Melt water and spills leave the cold room of a drinks cooler through its floor, and drip into a tray in the machine bay. This part leads them through the insulated floor.

Heights are from the surface of the room's floor at the drain; the floor falls 1° to the back.
- Room floor: polystyrene, 2.5 mm thick. Spills must run in without standing at an edge.
- Gutter spout: 13 mm in diameter, hangs loose in the drain down to −6.5 mm and lifts out for cleaning. Spills must pass beside it.
- Foam is poured round this part between the room's floor and a steel sheet, whose underside is at −42.5 mm. No water may reach foam or steel.
- Tray: its rim is at −62.5 mm, and it must slide out from under the drain.
- 4,000 a year.

Everything here can be done by a plain length of tube, so it is sawn from stock ABS, which can be cemented to the polystyrene floor.

The outside diameter is 20 mm and the wall 1.5 mm. The 17 mm bore leaves a ring of about 2 mm round the spout for spills.

The length is 56 mm. Its top then lies about half a millimetre under the floor's surface, so that even with the 1° fall no edge stands up and holds water back. Its lower end comes out 14 mm below the steel sheet, where drops fall off instead of creeping along the metal. From there it is still 6 mm down to the tray's rim, so the tray passes beneath.

The wall has to keep its shape while the foam sets round it; a short, round tube does that without ribs.

The model, in FreeCAD:

```python
"""Drain pipe, upright, with its lower end at z = 0, which is 56.5 mm below the surface of the room's floor at the drain.

SILL_Z and DRAIN_Z are heights above the ground that the cooler stands on.
"""

from math import radians, tan
import FreeCAD as App
import Part
from FreeCAD import Vector

SKIN = 0.8
SILL_Z = 343
FALL = 1  # of the liner's floor, back to the drain
GUTTER_Y = 374
DRAIN_D = 20
DRAIN_WALL = 1.5
DRAIN_Z = 280


def on_floor(x, y):
    """A place on the liner's floor."""
    return Vector(x, y, SILL_Z - (y - SKIN) * tan(radians(FALL)))


DRAIN_SEAT = on_floor(0, GUTTER_Y)
DRAIN_L = round(DRAIN_SEAT.z - 0.2 - DRAIN_Z)
d = DRAIN_D
length = DRAIN_L
bore = DRAIN_D - 2 * DRAIN_WALL

result = Part.makeCylinder(d / 2, length).cut(Part.makeCylinder(bore / 2, length))
Part.show(result)
```
